- The pointed tool of a hydraulic rock hammer: takes the piston's blow and splits rock.
- Datum: the struck end, with the tool pressed home. Distances run toward the point.
- Guides: two greased bushes of 105 mm bore, at 60 to 160 mm and 235 to 335 mm.
- Thrust seat: a cone of 60° included angle, from 105 mm down to 88 mm diameter, its large end at 60 mm. The inner edge is rounded by 26 mm.
- Retainers: two 40 mm cross pins at 205 mm, centres 63 mm either side of the axis. The tool must be free to drop 50 mm.
- The case ends at 405 mm; at least 350 mm of tool should stand out.
- Blows: 350 a minute of 2.5 kJ, from a 35 kg piston with a 100 mm nose.
- 40 a year with new machines.

A 35 kg piston with 2.5 kJ arrives at 12 m/s and sends a stress wave of about 280 MPa through the tool's neck, 350 times a minute. So the tool is 42CrMo4, turned, hardened to about 48 HRC and ground, and notches are kept soft.

The body is 104.6 mm in diameter, for 0.4 mm of play in the bushes. It is 800 mm long, which leaves 395 mm outside the case. The struck end is an 85 mm neck. A 60° cone leads to it and carries the thrust, with a 25 mm radius at its foot. That is just under the seat's 26 mm, so the cones touch and not the radii.

Two milled flats, 84 mm across and 110 mm long, pass the retainers with 1 mm to spare and allow the 50 mm drop. Their ends have a 25 mm radius, in which the retainers bed. The point tapers over 190 mm to a 16 mm flat, which chips less than a sharp tip.

The model, in CadQuery:

```python
"""Moil point, drawn tip down: its tip is at Z = 0, and the struck end, from which the brief measures, at Z = 800.

TOOL_TIP and RETAINER_Y are heights on the hammer's own scale, with the tool dropped by 50.
"""

import math
import cadquery as cq

PIN_PLAY = 0.2
PIN_LEAD = 3
TOOL_D, TOOL_TIP, TOOL_L, TOOL_POINT = 105, -1880, 800, (16, 190)
TOOL_NECK = (85, 60)
TOOL_CONE = 30
TOOL_NECK_R = 25
RETAINER_Y = -1235
TOOL_FLAT = (84, 110)
TOOL_HANG, TOOL_FLAT_R = 3, 25  # the retainers bed in the hollow of the flats' run-outs
TOOL_FLAT_TOP = RETAINER_Y + TOOL_FLAT_R - TOOL_TIP - TOOL_HANG


def on_tool_cone(diameter):
    """Radius, and height above the tool's tip, of a point on its shoulder."""
    return diameter / 2, TOOL_L - TOOL_NECK[1] + (TOOL_D - diameter) / 2 / math.tan(math.radians(TOOL_CONE))


radius = (TOOL_D - 2 * PIN_PLAY) / 2
tool = (
    cq.Workplane("XZ")
    .polyline([(0, 0), (TOOL_POINT[0] / 2, 0), (radius, TOOL_POINT[1]), on_tool_cone(2 * radius),
               on_tool_cone(TOOL_NECK[0]), (TOOL_NECK[0] / 2, TOOL_L), (0, TOOL_L)])
    .close()
    .revolve(360, (0, 0, 0), (0, 1, 0))
)
tool = tool.edges("%CIRCLE").edges(">>Z[-2]").fillet(TOOL_NECK_R)
tool = tool.faces(">Z").edges().chamfer(PIN_LEAD)

flats = (
    cq.Workplane("XZ", origin=(0, 0, TOOL_FLAT_TOP - TOOL_FLAT[1] / 2))
    .rarray(TOOL_FLAT[0] + TOOL_D, 1, 2, 1)
    .box(TOOL_D, TOOL_FLAT[1], 2 * radius)
    .edges("|Y")
    .fillet(TOOL_FLAT_R)
)

result = tool.cut(flats)
```
